A ball screw pulls rivets, and its nut is turned by a gear on its outside. Design that gear; we need 100 a year.

Datum: the nut's axis and the floor of the gear pocket.
- Nut: seat 29.94 across, beginning at a shoulder 3 above the floor. It has a key 5 wide that stands up to 17.1 from the axis, 11 long.
- Above: the nut's bearing, 37 across, begins 15.8 above the floor.
- Pinion: 23 teeth, module 1.25, 20°, hardened, 38.125 from the nut's axis, with teeth from 3 to 15 above the floor.
- Pocket: 52 across round the nut.

The motor can put 24.5 N m on this gear at standstill. It runs at up to 109 rpm, both ways, in short strokes, greased. Backlash only has to be small enough not to rattle. The gear is fitted once and stays on its nut.

The distance fixes the tooth count: 2 x 38.125 / 1.25 - 23 = 38. That makes the tip 50 across, 1 clear of the pocket all round.

I make it 12 wide. It covers the pinion's full face and ends 0.8 below the bearing. At 24.5 N m the teeth push with 24.5 / 0.02375 = 1030 N. Over 12 mm that bends their roots with about 180 MPa, if one tooth carries it all. Case-hardened 16MnCr5 takes that and also resists wear against the hard pinion.

The bore is 30, which leaves 0.03 all round for a bond. The key carries the torque with about 70 MPa on its side. Its groove reaches 17.3 from the axis and leaves over 4 mm of metal below the teeth.

The blank is turned, the keyway broached and the teeth hobbed, 0.1 thin for backlash. Hardening warps a thin ring, so it is ground afterwards.

CAD program (CadQuery, mm):

```python
"""Nut wheel. Origin on its axis and its lower face, 3 above the floor of the gear pocket."""

import math
import cadquery as cq


def polar(r, angle):
    return r * math.cos(math.radians(angle)), r * math.sin(math.radians(angle))


MODULE = 1.25
WHEEL_TEETH = 38
GEAR_H = 12
MOTOR_SHAFT = 12
BALL_NUT_D = 30
BACKLASH = 0.1
KEYS = {BALL_NUT_D: (5, 17.3), MOTOR_SHAFT: (4, 7.8)}  # width, and the keyway's floor from the axis; the depths are those of DIN 6885 for these widths
teeth = WHEEL_TEETH
bore = BALL_NUT_D

pitch = MODULE * teeth / 2
base, root, tip = pitch * math.cos(math.radians(20)), pitch - 1.25 * MODULE, pitch + MODULE
involute = lambda r: math.degrees(math.tan(a := math.acos(min(base / r, 1))) - a)
half = lambda r: math.degrees((math.pi * MODULE / 2 - BACKLASH) / (2 * pitch)) + involute(pitch) - involute(r)
radii, wide, floor = (root, pitch - 0.3 * MODULE, tip), *KEYS[bore]

profile = cq.Workplane("XY").moveTo(*polar(root, -half(root)))
for k in range(teeth):
    middle = 360 * k / teeth
    rising, falling = ([polar(r, middle + way * half(r)) for r in radii] for way in (-1, 1))
    profile = (
        profile.threePointArc(*rising[1:])
        .lineTo(*falling[-1])
        .threePointArc(falling[1], falling[0])
    )
    if k < teeth - 1:
        profile = profile.lineTo(*polar(root, middle + 360 / teeth - half(root)))

wheel = profile.close().moveTo(0, 0).circle(bore / 2).extrude(GEAR_H)
keyway = cq.Workplane("XY").box(floor, wide, GEAR_H, centered=(False, True, False))

result = wheel.cut(keyway)
```
